- Job: carry the lower rotor bearing of a satellite's solar-wing drive, and line up the motor housing with the gear.
- Datum: end face of the fixed gear ring, on the drive axis; positive toward the motor.
- Gear ring: 85 mm outside; its last 11 mm are free to locate on. The turning wave generator inside it, 61.2 mm across, ends at −1.
- Bearing 6805 (25 × 37 × 7) sits from 5 to 12. Its outer ring must be held against 60 N of preload toward the gear, plus about 15 N at launch.
- Motor housing: face at 10, bore 58 mm, outside 92 mm.
- Six M4 screws on a 76 mm circle run from the motor housing through to the gear housing.
- Vacuum, vacuum-grade grease.
- Two a year.

Everything here is concentric, so the plate is turned from 6061-T6 bar, and its fits need no dowels.

A recess 85.04 mm across and 3 mm deep drops over the gear ring. On the other side a spigot of 57.95 mm, 2 mm high, enters the motor housing's 58 mm bore. Rotor and gear therefore share one axis to within the two small clearances.

The bearing seat is 37 mm and 7 mm deep. Below it the bore narrows to 33 mm, which leaves a 2 mm shoulder under the outer ring for the preload and stays clear of the inner ring. The recess's floor lies at the datum, 1 mm from the wave generator.

The outside is 92 mm, flush with the motor housing. Six 4.5 mm holes let the long screws clamp the whole stack, so the plate needs no threads.

The part in FreeCAD (millimetres):

```python
"""Bearing plate. The brief's datum, the end face of the gear ring, lies at z = 70; z rises toward the motor."""

import FreeCAD as App
import Part
from FreeCAD import Vector

UP = Vector(0, 0, 1)
CLEAR = {3: 3.4, 4: 4.5, 5: 5.5, 6: 6.6}  # ISO 273 medium


def spaced(count, first=0):
    return [first + k * 360 / count for k in range(count)]


SPLINE_D = 85
SPLINE_BOLT_R = 38
SPLINE_BOLTS = spaced(6)
PLATE_Z = 70
CUP_Z = 80
ROTOR_BEARING_ZS = (75, 126)

start = PLATE_Z - 3
top = CUP_Z + 2
seat = ROTOR_BEARING_ZS[0]
edge = 0.4

rim_r = 92 / 2
collar_r = 57.95 / 2
spline_r = (SPLINE_D + 0.04) / 2
lip_r = 33 / 2
bearing_r = 37 / 2

# The corners (r, z), their sharp edges chamfered
outside = [
    (rim_r - edge, start),
    (rim_r, start + edge),
    (rim_r, CUP_Z - edge),
    (rim_r - edge, CUP_Z),
    (collar_r, CUP_Z),
    (collar_r, top - edge),
    (collar_r - edge, top),
]
inside = [
    (spline_r + edge, start),
    (spline_r, start + edge),
    (spline_r, PLATE_Z),
    (lip_r + edge, PLATE_Z),
    (lip_r, PLATE_Z + edge),
    (lip_r, seat - edge),
    (lip_r + edge, seat),
    (bearing_r, seat),
    (bearing_r, top - edge),
    (bearing_r + edge, top),
]

outline = [Vector(r, 0, z) for r, z in outside + inside[::-1]]
profile = Part.Face(Part.makePolygon(outline + outline[:1]))
piece = profile.revolve(Vector(0, 0, 0), UP, 360)

bore = Part.makeCylinder(CLEAR[4] / 2, CUP_Z - PLATE_Z + 2, Vector(SPLINE_BOLT_R, 0, PLATE_Z - 1))
piece = piece.cut([bore.rotated(Vector(0, 0, 0), UP, a) for a in SPLINE_BOLTS])

result = piece
Part.show(result)
```
